Four of these hang the landing gear's rails under a drone; that makes 200 a year. Measure from the flat mounting face above, at the hanger's vertical axis. A 12 mm tube runs along y, its axis 16.5 mm below the face. It is pushed in endwise through two hangers 248 mm apart, and must then neither slide nor turn; there is a 2.8 mm hole in its underside at each hanger. From above, an M4 screw reaches 7 mm below the face, and a 3 mm dowel stands out 3 mm, 6 mm from the axis along y. A neighbouring post leaves 19 mm of room round the axis; just under the face, the 1.65 mm high head of an M3 screw leaves only 10.5 mm. A level landing pushes up with 90 N; allow 320 N for one on a single skid.

Everything lies on one axis, so this is a turned piece: 18 mm 6061 bar, 28.5 mm long, with a cross bore for the tube. The bore is 12.1 mm with 1 mm chamfers, because the tube has to find its way through two hangers in line.

One M4 thread runs through from top to bottom. The mounting screw uses 7 of the 10.4 mm above the bore and so stops short of the tube. From below, a dog-point set screw enters the tube's 2.8 mm hole and locks it both ways. That screw needs thread, so I leave 5.95 mm of metal under the bore.

A 3.1 mm hole, 4 mm deep, takes the dowel and keeps the eye in line with the tube. A landing's push goes from the top of the bore straight up into the face, and 320 N gives under 2 MPa there. Only a pull would load the metal beside the bore; 54 mm² is left, so even 320 N would give only 6 MPa.

CAD program (build123d, mm):

```python
"""Gear hanger. z = 0 is the tube's axis; the mounting face is at z = 16.5."""

import math
from build123d import *

LOWER_Z = 508.5
LEAD_IN = 0.5
FOOT_T = 5
FOOT_DOWEL = 6
DOWEL_D = 3
RAIL_D = 12
EYE_D = 18
GEAR_RAIL = (106, 487)
RAIL_PLAY = 0.1
X, Y, Z = Vector(1, 0, 0), Vector(0, 1, 0), Vector(0, 0, 1)
DOWN = (Align.CENTER, Align.CENTER, Align.MAX)
CUT = Mode.SUBTRACT
SIDES = (1, -1)


def at(point, way=Z, across=None):
    """A place whose z looks along way."""
    return Location(Plane(point, x_dir=across, z_dir=way))


def profile(corners):
    """A polygon; a third number rounds that corner."""
    if sum(a[0] * b[1] - b[0] * a[1] for a, b in zip(corners, [*corners[1:], corners[0]])) < 0:
        corners = corners[::-1]
    points, turns = [Vector(*c[:2]) for c in corners], []
    for k, (here, corner) in enumerate(zip(points, corners)):
        back, ahead = (points[k - 1] - here).normalized(), (points[(k + 1) % len(points)] - here).normalized()
        r, half = corner[2] if len(corner) > 2 else 0, math.radians(back.get_angle(ahead)) / 2
        turns.append([here + back * r / math.tan(half), here + (back + ahead).normalized() * (r / math.sin(half) - r), here + ahead * r / math.tan(half)] if r else [here])
    edges = []
    for turn, following in zip(turns, [*turns[1:], turns[0]]):
        edges += [Edge.make_three_point_arc(*turn)] if len(turn) > 1 else []
        edges += [Edge.make_line(turn[-1], following[0])] if (turn[-1] - following[0]).length > 1e-6 else []
    return Face(Wire(edges))


def spin(*runs, mode=Mode.ADD):
    """Revolves runs of corners (radius, z) about z. One run is closed on the axis; a second is the bore."""
    corners = [*runs[0], *runs[1][::-1]] if len(runs) > 1 else [(0, runs[0][0][1]), *runs[0], (0, runs[0][-1][1])]
    revolve(Plane.XZ * profile(corners), Axis.Z, mode=mode)


def bore(places, d, depth):
    with Locations(*places):
        Cylinder(d / 2, depth, align=DOWN, mode=CUT)


def lead_in(places, d, size=LEAD_IN):
    """Chamfers the mouths of bores."""
    with Locations(*places):
        Cone(d / 2, d / 2 + size, size, align=DOWN, mode=CUT)


def on(points, z, way=Z):
    """Places at the points of a plan, at height z."""
    return [at((x, y, z), way, X) for x, y in points]


FOOT_Z = LOWER_Z - FOOT_T
HANGER_DROP = FOOT_Z - GEAR_RAIL[1]
HANGER = [(EYE_D / 2 - 2, -EYE_D / 2 - 3), (EYE_D / 2, -EYE_D / 2 - 1), (EYE_D / 2, HANGER_DROP - 0.3), (EYE_D / 2 - 0.3, HANGER_DROP)]
DOWEL_HOLE = (DOWEL_D + 0.1, 4)

with BuildPart() as hanger:
    spin(HANGER)
    bore([at((0, EYE_D, 0), Y)], RAIL_D + RAIL_PLAY, 2 * EYE_D)
    lead_in([at((0, j * EYE_D / 2, 0), Y * j) for j in SIDES], RAIL_D + RAIL_PLAY, 2 * LEAD_IN)
    bore(on([(0, 0)], HANGER_DROP), 4, HANGER_DROP + EYE_D)
    bore(on([(0, -FOOT_DOWEL)], HANGER_DROP), *DOWEL_HOLE)

result = hanger.part
```
